- One of two upright walls of a crawler's track beam; it holds the wheel pins. Datum: middle of the top edge, depths downward.
- Pins of 17 mm: end wheels at ±494, 114.8 deep; rocker pivots at ±175, 69 deep.
- Each rocker has two axles, 93 either side of its pivot and 45.8 below it. Their ends, 17 across, pass through this wall's plane and swing ±10° about the pivot.
- Two 40 mm square cross tubes pass through at ±380, 26 deep.
- Cross webs end in tabs 6 × 20 at ±335, 34 deep. End roof plates have tabs 36 wide, 6 thick, at ±462, flush with the top.
- Worst load: 1.6 kN at any pin.
- Room: ±540 lengthwise; the track's inner face lies 182 down.
- Mud and stones.
- 1,200 a year.

The wall has to reach down to four pins yet stay out of the way of four moving axle ends. I cut it from 6 mm S235 by laser, with a scalloped lower edge: it drops to 147 mm at the end wheels and 118 mm at the pivots, and rises between them. At full swing the axle ends keep about 11 mm of air.

The pin holes are reamed to 17 mm, and their mouths have 0.5 mm chamfers so the pins start easily. With 5 mm of full bore, 1.6 kN presses at 1620 / (17 × 5) = 19 MPa, so no bosses are needed.

Tube windows and tab slots have 0.4 mm of play. The neighbours therefore locate themselves before welding, and the jig has to hold the wall upright and set its place along the tubes. The play can leave the pin holes of the two walls 0.4 mm out of line, while a pin has only 0.03 mm in its hole. So the laser cuts these holes at 16 mm, and they are opened and reamed to 17 mm through both walls after welding; the model shows them finished. The notches for the roof tabs are 6 mm deep, which brings those plates flush with the top edge.

The model, in build123d:

```python
"""Side plate. The origin is on the ground, 220 under the middle of the top edge; heights, named z, run up along y."""

from build123d import *

SIDES = (-1, 1)
PLATE = 6
SLOT_PLAY = 0.4
CHAMFER = 0.5
CARCASS = 22
TREAD_H = 16
SQUASH = 0.3  # of the rubber under a road wheel
WHEEL_R, END_WHEEL_X = 67.5, 494
WHEEL_Z = TREAD_H + CARCASS + WHEEL_R - SQUASH
PIN_D = 17
ROCKER_X = 175
ROCKER_Z = 151
BEAM_X = 536
BEAM_TOP = 220
BEAM_FOOT = 73
BEAM_ROOF = BEAM_TOP - PLATE
SCALLOP = [(BEAM_X, BEAM_FOOT, 32), (362, BEAM_FOOT, 50), (260, 161, 34), (211, 102, 34), (139, 102, 34), (105, 147, 30)]  # x, z, radius
END_TAB_X = 462
END_TAB = 36
BULKHEAD_X = 335
BULKHEAD_TAB = 20
BULKHEAD_TAB_Z = 186
CROSS_X = 380
CROSS = 40
CROSS_R = 4
CROSS_Z = BEAM_ROOF - CROSS / 2


def outline(points, plane=Plane.XY):
    """A sketch through (x, y) or (x, y, corner radius)."""
    with BuildSketch() as sketch:
        with BuildLine():
            Polyline(*[p[:2] for p in points], close=True)
        make_face()
        for x, y, radius in (p for p in points if len(p) == 3 and p[2]):
            fillet(sketch.vertices().sort_by_distance((x, y, 0))[0], radius)
    face = sketch.face()
    return plane * Sketch([face if face.normal_at().Z > 0 else -face])


PIN_HOLES = [(s * x, z) for s in SIDES for x, z in ((END_WHEEL_X, WHEEL_Z), (ROCKER_X, ROCKER_Z))]


def pin_mouths(plate):
    return plate.edges().filter_by(GeomType.CIRCLE).filter_by(lambda edge: abs(edge.radius - PIN_D / 2) < 0.01)


with BuildPart() as plate:
    with BuildSketch():
        add(outline([(BEAM_X, BEAM_TOP), *SCALLOP, *((-x, z, r) for x, z, r in SCALLOP[::-1]), (-BEAM_X, BEAM_TOP)]))
        with Locations(*[(s * CROSS_X, CROSS_Z) for s in SIDES]):
            RectangleRounded(CROSS + SLOT_PLAY, CROSS + SLOT_PLAY, CROSS_R, mode=Mode.SUBTRACT)
        with Locations(*[(s * BULKHEAD_X, BULKHEAD_TAB_Z) for s in SIDES]):
            Rectangle(PLATE + SLOT_PLAY, BULKHEAD_TAB + SLOT_PLAY, mode=Mode.SUBTRACT)
        with Locations(*[(s * END_TAB_X, BEAM_TOP) for s in SIDES]):
            Rectangle(END_TAB + SLOT_PLAY, 2 * PLATE, mode=Mode.SUBTRACT)
        with Locations(*PIN_HOLES):
            Circle(PIN_D / 2, mode=Mode.SUBTRACT)
    extrude(amount=PLATE)
    chamfer(pin_mouths(plate), CHAMFER)

result = plate.part
```
